In the clockwork of a pull-back toy car, this double gear passes the spring's force on when the car is let go, and drops out of mesh when it is pulled back or coasts. Its mates are acetal, module 0.3, 20°: a 10-tooth wheel 4.02 mm away and a 40-tooth wheel 7.89 mm away, which carries up to 4.9 N mm and must turn at 0.1875 times the first one's speed. From the inner face of one case wall, the 10-tooth wheel lies at 1.95 to 3.1 mm, with a 15-tooth wheel on the same shaft just before it; a divider with a round-ended opening lies at 3.2 to 4.3 mm, the 40-tooth wheel at 4.4 to 5.4 mm and the other wall at 7.8 mm. Both walls are 1.1 mm thick, with oblong holes 1.08 mm wide that allow 0.77 mm of float. It runs greased at up to about 800 rpm; 200,000 a year.

The speed ratio asks for 0.1875 x 40/10 = 0.75 between the two wheels, and the distances settle it at 16 and 12 teeth. Both are shifted outward a little against undercut.

The 40-tooth wheel pushes with 4.9/6 = 0.8 N. On 1 mm of face that is about 9 MPa at the tooth's root (form factor 0.3), so a plastic gear will do. PA6 runs well against the acetal mates, and moulding gives teeth, collars and journals in one shot.

The 16-tooth wheel is 1 mm wide and starts 0.15 mm past the 15-tooth wheel, which it would otherwise hit. The 12-tooth wheel runs from there through the divider to the far face of the 40-tooth wheel.

Journals of 1 mm slide in the oblong holes with 0.08 mm of play. Collars of 1.8 mm end 0.1 mm from each wall, and keep the gear in its plane as it floats.

CAD program (build123d, mm):

```python
"""Drive gear, turning about z. The inner face of the case wall from which the brief measures lies at z = -5."""

from functools import cache
from math import acos, cos, degrees, pi, radians, sin, tan
from build123d import *

END_CHAMFER = 0.12
MODULE = 0.3
PRESSURE_ANGLE = 20
BACKLASH = 0.035
DEDENDUM, UNSHIFTED_TEETH, SHIFT_PER_TOOTH = 1.4, 18, 0.038  # modules; smaller gears are shifted outward, against undercut
DRIVE_TEETH = (16, 12)
JOURNAL_D = 1
WINDING_PLANE = (-4.9, -3.3)
MIDDLE_PLANE = (-2.9, -1.9)
POWER_PLANE = (-0.6, 0.4)
CASE_W = (-6.1, 3.9)
STRIP_W = (0.5, 2.7)


def polar(centre, radius, angle):
    return (centre[0] + radius * cos(radians(angle)), centre[1] + radius * sin(radians(angle)))


def shift(teeth):
    return SHIFT_PER_TOOTH * max(UNSHIFTED_TEETH - teeth, 0)


def tip(teeth):
    return MODULE * (teeth / 2 + 1 + shift(teeth))


ORIGIN = (0, 0)


def level(z):
    return Plane.XY.offset(z)


def disc(plane, centre, d):
    with BuildSketch(plane) as face:
        with Locations(centre):
            Circle(d / 2)
    return face.sketch


def gear(teeth, z):
    """Shifted involute teeth with radial flanks under the base circle, the first on +x."""
    pitch, slope = MODULE * teeth / 2, tan(radians(PRESSURE_ANGLE))
    base, root = pitch * cos(radians(PRESSURE_ANGLE)), pitch - (DEDENDUM - shift(teeth)) * MODULE
    thickness = MODULE * (pi / 2 + 2 * shift(teeth) * slope) - BACKLASH
    involute = lambda r: tan(acos(base / r)) - acos(base / r)
    half = lambda r: degrees(thickness / (2 * pitch) + involute(pitch) - involute(max(r, base)))
    foot = base if base - root > 0.06 else root
    with BuildSketch(level(z)) as wheel:
        with BuildLine():
            for middle in (k * 360 / teeth for k in range(teeth)):
                for way in (-1, 1):
                    ThreePointArc(*[polar(ORIGIN, r, middle + way * half(r)) for r in (foot, (foot + tip(teeth)) / 2, tip(teeth))])
                    if foot > root:
                        Line(*[polar(ORIGIN, r, middle + way * half(foot)) for r in (root, foot)])
                Line(*[polar(ORIGIN, tip(teeth), middle + way * half(tip(teeth))) for way in (-1, 1)])
                Line(polar(ORIGIN, root, middle + half(foot)), polar(ORIGIN, root, middle + 360 / teeth - half(foot)))
        make_face()
    return wheel.sketch


def shaft(d, start, end, point=END_CHAMFER):
    with BuildPart() as rod:
        extrude(disc(level(start), ORIGIN, d), end - start)
        chamfer(rod.edges().filter_by(GeomType.CIRCLE), point)
    return rod.part


@cache
def make_drive_gear():
    with BuildPart() as drive:
        extrude(gear(DRIVE_TEETH[0], MIDDLE_PLANE[0]), MIDDLE_PLANE[1] - MIDDLE_PLANE[0])
        extrude(gear(DRIVE_TEETH[1], MIDDLE_PLANE[1]), POWER_PLANE[1] - MIDDLE_PLANE[1])
        add(shaft(JOURNAL_D, *CASE_W))
        for start, end in ((WINDING_PLANE[0], MIDDLE_PLANE[0]), (POWER_PLANE[1], STRIP_W[1])):
            extrude(disc(level(start), ORIGIN, JOURNAL_D + 0.8), end - start)
    return drive.part


result = make_drive_gear()
```
